- Carries the windings and the magnetic field of a 3 kW, two-pole, 50 Hz motor.
- Rotor inside it: 95.2 mm diameter, 110 mm long, same axis and same ends. Keep a radial gap of 0.3 to 0.5 mm.
- Iron frame outside it: 175 JS7 bore with a 6 mm wall, gripping from 22 to 110 mm behind a locating shoulder. No other torque stop; peak torque 37 N m.
- Windings: three phases, each with 152 turns at 230 V in eight of 24 equal coil sides. Each side has 38 turns of two 1.0 mm wires, drawn in from the bore.
- Insulation in each coil space: 0.3 mm lining and a 0.6 mm closing piece. Copper should fill about 40 percent.
- 20,000 a year.

The field reverses 100 times a second, so the core is a stack of 0.5 mm electrical steel, stamped and interlocked in the die.

Pole flux is 230 / (4.44 x 50 x 152 x 0.96) = 7.1 mWb, and half of it returns behind the slots. I keep 20.4 mm of steel there, which runs at 1.6 T. Teeth are parallel, 6 mm wide, so the flux density stays even along them.

That leaves slots of 152 mm² for 60 mm² of copper, a 39 percent fill. Their bottoms are round, so the lining has no sharp corner to follow. The mouths are 3 mm wide, enough for the wires to pass, between tooth tips 1 mm thick.

The bore is 96 mm, for a 0.4 mm gap. The outside is ground to 175.08 mm. The frame then grips at about 3 MPa, which holds over 1,000 N m at a friction of 0.1.

The part in build123d (millimetres):

```python
"""Stator core."""

from math import cos, radians, sin
from build123d import *

STATOR_R = 87.5
STATOR_BORE_R = 48
CORE_L = 110
STATOR_GRIP = 0.04  # interference on the radius
SLOTS, TOOTH_W, SLOT_R, SLOT_MOUTH, TOOTH_TIP = 24, 6, 62, 3, 1
SLOT_TOP = STATOR_BORE_R + TOOTH_TIP
FLANK = radians(180 / SLOTS)
SLOT_ROUND = SLOT_R * sin(FLANK) - TOOTH_W / 2


def slot(inset, top, fold=0):
    """A stator slot between parallel teeth, drawn in by inset, from radius top to its round bottom."""
    radius = SLOT_ROUND - inset
    half = (top * sin(FLANK) - TOOTH_W / 2 - inset) / cos(FLANK)
    x, y = SLOT_R - radius * sin(FLANK), radius * cos(FLANK)
    with BuildSketch() as shape:
        with BuildLine():
            Polyline((x, y), (top, half), (top, -half), (x, -y))
            ThreePointArc((x, -y), (SLOT_R + radius, 0), (x, y))
        make_face()
        if fold:
            fillet(shape.vertices().group_by(Axis.X)[0], fold)
    return shape.sketch


stock = 0

with BuildPart() as core:
    with BuildSketch():
        Circle(STATOR_R + STATOR_GRIP + stock)
        Circle(STATOR_BORE_R, mode=Mode.SUBTRACT)
        with PolarLocations(0, SLOTS, 180 / SLOTS):
            add(slot(0, SLOT_TOP), mode=Mode.SUBTRACT)
        with PolarLocations(STATOR_BORE_R, SLOTS, 180 / SLOTS):
            Rectangle(4 * TOOTH_TIP, SLOT_MOUTH, mode=Mode.SUBTRACT)
    extrude(amount=CORE_L / 2, both=True)

result = core.part
```
